Site cables enter a battery cabinet through its roof, and their pull must not reach the terminals below. The part that holds them spans 464 mm between two steel uprights. From the middle of its front face, with x to the right, a twin cleat for the two power cables sits at x = -176 and is held by one M8 bolt; the cables run 17.5 mm in front of the face. Three thinner cables come down at x = 40, 80 and 120 and are held by cable ties. The roof is 24 mm above the datum, and the switchgear's top edge 40 mm below. Allow 300 N at the cleat, downwards or backwards, for the cables' weight and a careless tug. One per cabinet, 3000 a year.

A pull of 300 N at the cleat, 56 mm from one end, bends the rail with 300 × 56 × 408 / 464 = 14.8 Nm. It may act backwards as well as down. A flat strip 36 × 2.5 mm would carry it downwards, but backwards it would see about 395 MPa and yield.

I therefore fold a 25 mm flange along the top, which brings the backward case to about 45 MPa. The angle is laser cut and bent from 2.5 mm steel, and its ends are welded to the uprights. It reaches 18 mm above and below the datum, clear of the roof and the switchgear.

A 9 mm hole takes the cleat's bolt. For each thin cable two slots of 3 × 6 mm leave a bridge 6 mm wide, so a tie threads through without any added mount.

CAD program (build123d, mm):

```python
"""Cable rail. An angle under the gland plate that takes the site cables' pull, by a cleat and three ties. Origin: the middle of its face."""

from build123d import *

CLEAR = {3: 3.4, 4: 4.5, 5: 5.5, 6: 6.6, 8: 9, 10: 11, 12: 14}  # clearance holes
FRAME_T = 2.5
BAY_X = 232
TIE_SLOT, TIE_SLOTS_DX = (3, 6), (-4.5, 4.5)  # two slots leave a bridge for a cable tie
FEED_GLANDS_X = (40, 80, 120)
CABLE_RAIL_H = 36
CABLE_RAIL_W = 25
INNER_LANE = 150
PLUS_LANE = 202
MIDDLE_LANE = (INNER_LANE + PLUS_LANE) / 2


def front(y):
    """Sketch in x, z; a positive amount comes forward."""
    return Plane.XZ.offset(-y)


def side(x):
    """Sketch in y, z; a positive amount goes to the right."""
    return Plane.YZ.offset(x)


def both(a):
    return (-a, a)


def grid(us, vs):
    return [(u, v) for u in us for v in vs]


def circles(plane, points, d):
    with BuildSketch(plane) as sketch, Locations(*points):
        Circle(d / 2)
    return sketch.sketch


def rectangles(plane, points, w, h, r=0):
    with BuildSketch(plane) as sketch, Locations(*points):
        RectangleRounded(w, h, r) if r else Rectangle(w, h)
    return sketch.sketch


def outline(plane, corners, r=0):
    """A closed outline; a corner is (u, v), rounded by r, or (u, v, its own radius)."""
    with BuildSketch(plane) as sketch:
        Polygon(*[c[:2] for c in corners], align=None)
        for c in corners:
            if radius := c[2] if len(c) > 2 else r:
                fillet(sketch.vertices().sort_by_distance((*c[:2], 0))[0], radius)
    return sketch.sketch


def beside(path, distance, left_r, right_r, end_r=0):
    """The line at a distance to the left of a path, with a radius for its left and for its right turns."""
    points = [Vector(*p) for p in path]
    ways = [(b - a).normalized() for a, b in zip(points, points[1:])]
    corners = []
    for p, a, b in zip(points, ways[:1] + ways, ways + ways[-1:]):
        q, turn = p + Vector(0, 0, 1).cross(a + b) * (distance / (1 + a.dot(b))), a.cross(b).Z
        corners.append((q.X, q.Y, end_r if abs(turn) < 1e-6 else left_r if turn > 0 else right_r))
    return corners


def folded(plane, path, t, r=0):
    """Section of a bent sheet: the metal lies left of the path, inside radii are r or one thickness."""
    r = r or t
    return outline(plane, beside(path, 0, r + t, r) + beside(path, t, r, r + t)[::-1])


def tie_bridges(plane, points):
    return rectangles(plane, [(u + du, v) for u, v in points for du in TIE_SLOTS_DX], *TIE_SLOT)


CUT = Mode.SUBTRACT

low, high = both(CABLE_RAIL_H / 2)
with BuildPart() as p:
    extrude(folded(side(0), [(CABLE_RAIL_W, high), (0, high), (0, low)], FRAME_T), BAY_X, both=True)
    extrude(circles(front(0), [(-MIDDLE_LANE, 0)], CLEAR[8]), -FRAME_T, mode=CUT)
    extrude(tie_bridges(front(0), grid(FEED_GLANDS_X, [0])), -FRAME_T, mode=CUT)

result = p.part
```
